Inside a motor's connection box two panel sockets must face upward, so that a fitter can push the harness plugs in from above.

The datum is the plane of two pads, with heights from the shaft's axis and widths from the middle. The pads have M4 threads at ±17.5, height 42. The sockets latch into a 2 mm panel whose top lies at height 53. Their bodies are 20.5 × 14 and 14 × 14 mm, centred 9 to the left and 12 to the right, both 15 mm behind the pads. Leads come up from the front through a window 24 mm wide, in the middle, from height 33.5 upward.

The room is 46 mm wide and reaches 28 mm behind the pads. Allow for a push of 100 N on the plugs. The box is dry, and the part must not rust. 6,000 a year.

An upright foot on the pads and a level shelf make an L, with one bend. I blank and pierce it from 2 mm galvanised DX51D, the panel thickness the latches want, and bend it with an inside radius of 2.

It is 45 mm wide and 25 deep. The leads need the middle, so an opening 25 mm wide runs through the foot and 5 mm into the shelf. That leaves two legs of 10 mm, each with a 4.5 mm screw hole.

These legs carry the plug's push. At the socket 12 mm off the middle, 84 of the 100 N come on the nearer leg: 84 × 14 mm over a section modulus of 10 × 2² / 6 = 6.7 mm³ gives 176 MPa. This grade has no guaranteed yield point, so the push is to be tested.

The socket openings have 0.2 mm of play over the bodies. About 3.5 mm of sheet remains between them and 2.9 in front and behind.

The model, in FreeCAD:

```python
"""Socket bracket. z = 0 lies on the housing's pads."""

import FreeCAD as App
import Part
from FreeCAD import Vector

CLEARANCE = {3: 3.4, 4: 4.5, 5: 5.5, 6: 6.6, 8: 9}  # ISO 273
BRACKET_SCREWS = ((-17.5, 42), (17.5, 42))
PAD_SCREW = 4
BRACKET_T, BRACKET_W, BRACKET_FOOT, BRACKET_SHELF, BRACKET_DEPTH = 2, 45, 36, 51, 25  # 24 are free over the sockets, for the plugs and the bend of their leads
ARCH_W, ARCH_END, ARCH_R = 25, 5, 1
SOCKET_Z = 15
SOCKET_DEPTH = 14
SOCKET_PLAY = 0.2
POWER_SOCKET = (-9, 20.5, 3, 2, 6.35)  # place across the box, width, columns, rows, pitch
SIGNAL_SOCKET = (12, 14, 3, 3, 4.14)

top = BRACKET_SHELF + BRACKET_T


def rounded_cutter(x, z, width, height, radius):
    """Bar along y with rounded corners, centred on x and z."""
    length = top + 1
    bar = Part.makeBox(width, length, height, Vector(x - width / 2, 0, z - height / 2))
    return bar.makeFillet(radius, [e for e in bar.Edges if abs(e.CenterOfMass.y - length / 2) < 1e-4])


def edges_at(shape, y, z):
    """Edges whose centre lies at y and z."""
    return [e for e in shape.Edges if abs(e.CenterOfMass.y - y) < 1e-4 and abs(e.CenterOfMass.z - z) < 1e-4]


side = [(BRACKET_FOOT, 0), (top, 0), (top, BRACKET_DEPTH), (BRACKET_SHELF, BRACKET_DEPTH), (BRACKET_SHELF, BRACKET_T), (BRACKET_FOOT, BRACKET_T)]
profile = Part.makePolygon([Vector(-BRACKET_W / 2, y, z) for y, z in side + side[:1]])
bracket = Part.Face(profile).extrude(Vector(BRACKET_W, 0, 0))
bracket = bracket.makeFillet(2 * BRACKET_T, edges_at(bracket, top, 0))
bracket = bracket.makeFillet(BRACKET_T, edges_at(bracket, BRACKET_SHELF, BRACKET_T))

# way for the leads, which leaves two legs
bracket = bracket.cut(rounded_cutter(0, ARCH_END - ARCH_W / 2, ARCH_W, ARCH_W, ARCH_R))

corners = edges_at(bracket, BRACKET_FOOT, BRACKET_T / 2) + edges_at(bracket, top - BRACKET_T / 2, BRACKET_DEPTH)
bracket = bracket.makeFillet(BRACKET_T, corners)

for x, y in BRACKET_SCREWS:
    bracket = bracket.cut(Part.makeCylinder(CLEARANCE[PAD_SCREW] / 2, BRACKET_T + 2, Vector(x, y, -1)))

for x, width, *_ in (POWER_SOCKET, SIGNAL_SOCKET):
    bracket = bracket.cut(rounded_cutter(x, SOCKET_Z, width + SOCKET_PLAY, SOCKET_DEPTH + SOCKET_PLAY, 0.8))

result = bracket
Part.show(result)
```
